Crews steady and shift a camera dolly by its column, so the column needs a proper handhold on each side. Design one; the two are identical, which makes 80 a year.

The column is an upright aluminium tube, 190 mm across. Each handhold sits on a flat 15 mm wide that runs up the tube. Two M6 screws come outward through the wall, one 140 mm above the other, and project 9.3 mm from the flat. A gloved hand must fit behind the grip.

The dolly weighs 79 kg. If two people take it by the handholds, each one sees 390 N, either straight out from the column or upward along it. It will be knocked in vans and left in the rain, and it should be black so that it doesn't reflect studio light.

A bent round bar gives a handhold in one piece, with no welds to crack or rust.

The bar is 12 mm. Its ends stand 140 mm apart on the two screws and are tapped M6, 12 mm deep, for the 9.3 mm that projects. The 12 mm feet sit fully on the 15 mm flat. The grip's centreline is 46 mm out, which leaves 40 mm behind it for a gloved hand. Bends of 24 mm radius leave 92 mm of straight grip.

Pulled outward and taken as a simple beam, the bar sees 390 × 140 / 4 = 13.7 N m, or 80 MPa. Lifted upward, each foot takes 195 N × 46 mm = 9 N m, about 56 MPa beside the thread. Stainless steel 304 yields above 200 MPa, and it doesn't rust where knocks break the coating. The bar is bent, tapped in a jig and powder-coated black.

CAD program (build123d, mm):

```python
"""Handle. y runs up the column and z points out from it; the origin lies on the flat, midway between the two screws."""

from functools import cache
from build123d import *

HANDLE_SPAN = 140
HANDLE_OUT = 46
HANDLE_D = 12
HANDLE_R = 24
UP = (0, 0, 1)
DOWN = (0, 0, -1)
RIGHT = (1, 0, 0)
FAR = (0, 1, 0)
BOTH = (-1, 1)


def facing(point, way=UP, across=None):
    """A place whose z points that way."""
    return Location(Plane(origin=point, x_dir=across or (FAR if way[0] else RIGHT), z_dir=way))


PITCH = {3: 0.5, 4: 0.7, 5: 0.8, 6: 1, 8: 1.25, 12: 1.75}


def half_section(*points):
    """The profile of a round piece from (radius, z) corners; a third number chamfers that corner."""
    outline = []
    for before, point, after in zip(points[-1:] + points[:-1], points, points[1:] + points[:1]):
        here = Vector(*point[:2])
        outline += [here + (Vector(*p[:2]) - here).normalized() * point[2] for p in (before, after)] if len(point) > 2 else [here]
    with BuildSketch(Plane.XZ) as sketch:
        Polygon(*outline, align=None)
    return sketch.sketch


@cache
def round_body(*points):
    with BuildPart() as body:
        revolve(half_section(*points), Axis.Z)
    return body.part


def tapped(d, depth, top=0):
    """A blind thread, with its core hole three pitches deeper."""
    core, floor = (d - PITCH[d]) / 2, -depth - 3 * PITCH[d]
    return round_body((0, top), (d / 2, top), (d / 2, -depth), (core, -depth), (core, floor), (0, floor - 0.36 * core))


def holes(shape, places):
    with Locations(*places):
        add(shape, mode=Mode.SUBTRACT)


@cache
def make_handle():
    y = HANDLE_SPAN / 2
    with BuildPart() as handle:
        with BuildLine() as path:
            FilletPolyline((0, -y, 0), (0, -y, HANDLE_OUT), (0, y, HANDLE_OUT), (0, y, 0), radius=HANDLE_R)
        with BuildSketch():
            with Locations((0, -y)):
                Circle(HANDLE_D / 2)
        sweep(path=path.wire())
        holes(tapped(6, 12), [facing((0, s * y, 0), DOWN) for s in BOTH])
    return handle.part


result = make_handle()
```
